- Four of these hold the two side plates of a chain hoist 42 mm apart and parallel: 16,000 a year.
- Each plate is 6 mm thick and has a 12 mm hole for the part. The four places lie 109 mm from the shaft axis.
- An M8 x 16 screw comes in from each side, through a sheet cover (1.2 mm in front, 2 mm behind) and the plate. It has to clamp both.
- Plastic end covers are threaded over the part between the plates; their bores are 16.4 mm.
- The load hangs 30.6 mm beside the shaft and twists the plates against each other. On overload that is 15.5 kN x 30.6 mm = 474 N m, or 1.1 kN sideways on each part.
- Dusty workshop, under a roof.

A shouldered bar does three jobs: its 42 mm body sets the distance, its spigots place the plates, and its threads take the cover screws. It is turned from 16 mm bright C45, so the body needs no cutting and fits the end covers' bores.

The spigots are 11.94 mm across and 5.6 mm long. They end 0.4 mm inside the plate's outer face, so the screw pulls cover and plate against the shoulder and not against the end of the stay.

The weakest section is the spigot round its M8 thread. If the clamping gave no help, it would bend to 1.1 kN x 21 mm / 133 mm³ = 174 MPa, which C45 carries.

One 6.8 mm hole runs right through and is tapped 18 mm deep from both ends. The screws engage over 13.6 mm or more and still have at least 3.6 mm of thread beyond their tips. Zinc plating protects the steel.

CAD program (FreeCAD, mm):

```python
"""Stay."""

import FreeCAD as App
import Part
from FreeCAD import Vector

PLATE_IN, PLATE_T = 21, 6  # the plates stand this far from the load chain's plane
PLATE_OUT = PLATE_IN + PLATE_T
PIN_END = PLATE_OUT - 0.4
STAY_D = 16
STAY_SPIGOT = 12
STAY_THREAD = 18
SCREW_D = 8
CHAMFER = 0.5


def turned(*section):
    """A round body from the corners of its section: (diameter, z)."""
    points = [Vector(d / 2, 0, z) for d, z in section]
    half = Part.Face(Part.makePolygon(points + points[:1]))
    return half.revolve(Vector(0, 0, 0), Vector(0, 0, 1), 360)


def double_ended(*half):
    return turned(*half, *[(d, -z) for d, z in reversed(half)])


spigot, floor = STAY_SPIGOT - 0.06, PIN_END - STAY_THREAD

result = double_ended(
    (6.8, floor),
    (SCREW_D, floor),
    (SCREW_D, PIN_END),
    (spigot - 2 * CHAMFER, PIN_END),
    (spigot, PIN_END - CHAMFER),
    (spigot, PLATE_IN),
    (STAY_D, PLATE_IN),
)
Part.show(result)
```
